Design the plate that closes the top of a gantry's end carriage, a welded box 3300 mm long whose side walls are 241.3 mm apart over their outer faces. Two posts stand on it, 529 mm either side of the middle, each on a 280 × 380 mm foot and pressing with up to about 35 kN when the gantry brakes; a cross wall lies under each post. Inside, a gear pair meshes 1215 mm from the middle and 75 mm outboard of the centre line. A fitter must be able to see and grease it through an opening that a cover closes. The hall is wet and full of acid fumes. The yearly need is 24.

The top is as wide as the box, so a wide flat bar of 241.3 × 9.5 mm in S235 needs only sawing to 3300 mm. Its long edges come as rolled and lie flush with the side walls, where they are welded. The cross walls stand right under the posts and take their 35 kN, so the plate hardly bends.

Over the gear mesh there is a 50 mm hole, large enough for a look with a lamp and for a grease brush. It sits 1215 mm from the middle and 75 mm off the centre line, straight above the teeth. Two M8 threads, 40 mm either side of it along the bar, hold the cover. The plate gives them 9.5 mm of thread, so no nut is needed inside the box.

CAD program (build123d, mm):

```python
"""Carriage top. The bar runs along z from the end that is farther from the gears, so the carriage's middle lies at z = 1650; y points up from half the thickness, and -x is outboard."""

from build123d import *

T10 = 9.53
CARRIAGE_L = 3300
CARRIAGE_W = 241.3
HATCH_X = 1215
HATCH_Y = -75
HATCH_D = 50
HATCH_BOLT = 40
UP = (0, 0, 1)
RIGHT = (1, 0, 0)
AWAY = (0, 1, 0)


def at(x, y, z, axis=UP, spin=0):
    """A place whose z is the axis; where that lies level, y points up before the spin."""
    across = Vector(UP).cross(Vector(axis))
    return Location(Plane((x, y, z), x_dir=across if across.length else RIGHT, z_dir=axis)) * Rot(0, 0, spin)


def flat_bar(width, thickness, length):
    with BuildPart() as bar:
        with BuildSketch():
            Rectangle(width, thickness)
        extrude(amount=length)
    return bar.part


with BuildPart() as top:
    add(flat_bar(CARRIAGE_W, T10, CARRIAGE_L))
    with Locations(at(HATCH_Y, 0, CARRIAGE_L / 2 + HATCH_X, AWAY)):
        Hole(HATCH_D / 2)
        with GridLocations(1, 2 * HATCH_BOLT, 1, 2):
            Hole(8 / 2)  # M8

result = top.part
```
